A robot tool changer's tool half needs its main plate. Datum: centre of the coupling face, z toward the robot, contact block at -y.
- Tool: four M4 cap screws from above, 53 mm circle from 45°; 4 mm dowel at 90° on it, 6 deep.
- Stud: 8 mm shank; 10.5 mm collar bears at z -7.5. Behind it, a 25 mm boss, 7.5 long, stands 2.5 out of the back; three M3 countersunk screws, 16 mm circle from 30°.
- Pins: shanks 5.519 to 5.524, at 23.9 mm/3° and 26.1 mm/185°.
- Air, 7 bar: openings on 44.5 mm circle, 22.5° either side of 0° and 180°; M5 rim fittings.
- Contact block, face at z -0.2: 27.6 wide to y -16, ears 6 deep; below, corners (±13.8, -26), (±9.2, -21.5), (±7, -16), R3.2; M2.5 screws at (±11, -19).
- Loads: 1,060 N on stud, 630 N across a pin.
- Under 85 g; 400 a year.

The mass limit points to aluminium; at about 28.5 cm³ the plate weighs 77 g. 6061-T6 is less prone than 7075-T6 to stress corrosion round pressed pins. It is turned from bar, then drilled and milled.

The boss sets the thickness: 7.5 mm of web plus a 5 mm recess makes 12.5. M4 heads get 8.8 mm flat wells, 6 deep, and a 63.5 mm diameter leaves 0.85 mm outside them.

Pin holes are 5.5 H6, so the pins are 0.011 to 0.024 mm tight. The stud's bore has a 0.3 mm chamfer at the recess, to clear the radius under its collar.

Each 2.5 mm air hole goes 6.25 deep and meets a 4.2 mm radial drilling. The rim is round, so each port has a 9.5 mm seat cut 0.6 deep, enough for a full flat circle.

The pocket follows the contact block with 0.15 mm clearance. Two ledges at z -6.2 carry its ears and give M2.5 threads; between them it is open to the back.

CAD program (FreeCAD, mm):

```python
"""Body."""

import FreeCAD as App
import Part
from FreeCAD import Vector
from math import cos, radians, sin, sqrt, tan

BODY_D, BODY_T = 63.5, 12.5
EDGE_BREAK = 0.2
BOLT_CIRCLE, BOLT_COUNT, BOLT_START = 53, 4, 45
BOLT_HOLE, BOLT_WELL, BOLT_WELL_DEPTH = 4.5, 8.8, 6  # for ISO 4762 M4; floors flat, not dished, so that the heads bear
AIR_CIRCLE, AIR_D, AIR_SPREAD = 44.5, 2.5, 22.5
AIR_ANGLES = [side + hand * AIR_SPREAD for side in (0, 180) for hand in (1, -1)]
PORT_THREAD, PORT_DRILL, PORT_SEAT, PORT_SEAT_DEPTH = 5, 4.2, 9.5, 0.6  # M5 x 0.8 air port, flat seat
PORT_THREAD_DEPTH, PORT_DEPTH = 6, 10  # from the seat
PORT_Z, PORT_SEAT_R = -BODY_T / 2, BODY_D / 2 - PORT_SEAT_DEPTH
DOWEL_ANGLE, DOWEL_D, DOWEL_DEPTH = 90, 4, 6  # H7 hole for the tool's ISO 8734 dowel, on the bolt circle
DOWEL_DRILL, DOWEL_DRILL_DEPTH = 3.8, 7
DRILL_POINT = 118
STUD_BORE = 8
BORE_CHAMFER = 0.3  # clears the radius under the collar
RECESS_D, RECESS_DEPTH = 25, 5
RECESS_Z = RECESS_DEPTH - BODY_T
CSK_CIRCLE, CSK_START = 16, 30
CSK_COUNT = 3
CSK_HEAD = 6.72
CSK_HOLE = 3.4
CSK_SUNK = 0.1
CSK_SINK = CSK_HEAD + 2 * CSK_SUNK
DIAMOND_AT, ROUND_AT = (23.9, 3), (26.1, 185)
PIN_BORE = 5.5
BLOCK_W = 27.6
BLOCK_END_W, BLOCK_IN, BLOCK_OUT, BLOCK_R = 23.8, -16, -BODY_D / 2, 3.2
BLOCK_SUNK = 0.2
BLOCK_PLAY = 0.15
BLOCK_RIM = -sqrt((BODY_D / 2) ** 2 - (BLOCK_W / 2) ** 2)
EAR_DEPTH = 6  # two ears rest on ledges, and a keel goes through between them
EARS = [(BLOCK_W / 2, BLOCK_IN)]
KEEL = [(BLOCK_W / 2, -26), (9.2, -21.5), (7, BLOCK_IN)]  # corners, from the rim inward
LEDGE_Z = -BLOCK_SUNK - EAR_DEPTH
CAP_X, CAP_Y = 11, -19
CAP_THREAD = 2.5
CAP_PLACES = [(CAP_X, CAP_Y), (-CAP_X, CAP_Y)]

UP, DOWN = Vector(0, 0, 1), Vector(0, 0, -1)


def polar(radius, angle, z=0):
    return Vector(radius * cos(radians(angle)), radius * sin(radians(angle)), z)


def point_length(d):
    return d / 2 / tan(radians(DRILL_POINT / 2))


def mirrored(half):
    """The corners of a whole outline from those of its right half."""
    return half + [(-x, y) for x, y in reversed(half)]


def corner_arc(before, at, after, radius):
    """Start, middle and end of the arc that rounds a corner."""
    u = (before - at).normalize()
    v = (after - at).normalize()
    half_angle = u.getAngle(v) / 2
    reach = radius / tan(half_angle)
    middle = at + (u + v).normalize() * (radius / sin(half_angle) - radius)
    return at + u * reach, middle, at + v * reach


def block_outline(corners, grow=0):
    """Outline of the contact housing at the level of its EARS or of its KEEL."""
    half = [(BLOCK_END_W / 2, BLOCK_OUT), (BLOCK_W / 2, BLOCK_RIM), *corners]
    points = [Vector(x, y, 0) for x, y in mirrored(half)]
    edges = []
    last = points[1]
    # The corners at the rim stay sharp
    for before, at, after in zip(points[1:], points[2:-2], points[3:]):
        start, middle, end = corner_arc(before, at, after, BLOCK_R)
        edges.append(Part.LineSegment(last, start).toShape())
        edges.append(Part.Arc(start, middle, end).toShape())
        last = end
    edges += Part.makePolygon([last, points[-2], points[-1], points[0], points[1]]).Edges
    outline = Part.Face(Part.Wire(edges))
    if grow:
        outline = outline.makeOffset2D(grow)
    return outline


def through_hole(at, d):
    """A hole through the whole body, from the top face."""
    return Part.makeCylinder(d / 2, 2 * BODY_T, at + UP * (BODY_T / 2), DOWN)


def drilled_hole(at, into, d, depth):
    """A blind hole with its drill point, into the work from a plane."""
    hole = Part.makeCylinder(d / 2, depth, at, into)
    return hole.fuse(Part.makeCone(d / 2, 0, point_length(d), at + into * depth, into))


body = Part.makeCylinder(BODY_D / 2, BODY_T, Vector(0, 0, -BODY_T))
body = body.makeChamfer(EDGE_BREAK, [e for e in body.Edges if isinstance(e.Curve, Part.Circle)])

# Stud bore, and the recess for the pilot boss
body = body.cut(through_hole(Vector(0, 0, 0), STUD_BORE))
body = body.cut(Part.makeCylinder(RECESS_D / 2, 2 * RECESS_DEPTH, Vector(0, 0, RECESS_Z), DOWN))
bore_edges = [
    e for e in body.Edges
    if isinstance(e.Curve, Part.Circle)
    and abs(e.CenterOfMass.z - RECESS_Z) < 1e-4
    and abs(e.Curve.Radius - STUD_BORE / 2) < 1e-4
]
body = body.makeChamfer(BORE_CHAMFER, bore_edges)
for i in range(CSK_COUNT):
    at = polar(CSK_CIRCLE / 2, CSK_START + i * 360 / CSK_COUNT)
    body = body.cut(through_hole(at, CSK_HOLE))
    body = body.cut(Part.makeCone(CSK_SINK / 2, 0, CSK_SINK / 2, at, DOWN))

# Tool screws and locating pins
for i in range(BOLT_COUNT):
    at = polar(BOLT_CIRCLE / 2, BOLT_START + i * 360 / BOLT_COUNT)
    body = body.cut(through_hole(at, BOLT_HOLE))
    body = body.cut(Part.makeCylinder(BOLT_WELL / 2, BOLT_WELL_DEPTH, at, DOWN))
for place in (DIAMOND_AT, ROUND_AT):
    body = body.cut(through_hole(polar(*place), PIN_BORE))

# Dowel hole in the tool face, midway between two screws
dowel_at = polar(BOLT_CIRCLE / 2, DOWEL_ANGLE, -BODY_T)
body = body.cut(Part.makeCylinder(DOWEL_D / 2, DOWEL_DEPTH, dowel_at, UP))
body = body.cut(drilled_hole(dowel_at, UP, DOWEL_DRILL, DOWEL_DRILL_DEPTH))

# Air passages: each hole in the face meets a port in the rim
for angle in AIR_ANGLES:
    seat = polar(PORT_SEAT_R, angle, PORT_Z)
    outward = polar(1, angle)
    inward = outward * -1
    body = body.cut(Part.makeCylinder(PORT_SEAT / 2, 2 * PORT_SEAT_DEPTH, seat, outward))
    body = body.cut(Part.makeCylinder(PORT_THREAD / 2, PORT_THREAD_DEPTH, seat, inward))
    body = body.cut(drilled_hole(seat, inward, PORT_DRILL, PORT_DEPTH))
    body = body.cut(Part.makeCylinder(AIR_D / 2, -PORT_Z, polar(AIR_CIRCLE / 2, angle), DOWN))

# Pocket for the contact housing, with a tapped ledge on each side
body = body.cut(block_outline(EARS, BLOCK_PLAY).extrude(Vector(0, 0, LEDGE_Z)))
body = body.cut(block_outline(KEEL, BLOCK_PLAY).extrude(Vector(0, 0, -BODY_T)))
for x, y in CAP_PLACES:
    body = body.cut(through_hole(Vector(x, y, 0), CAP_THREAD))

result = body.removeSplitter()
Part.show(result)
```
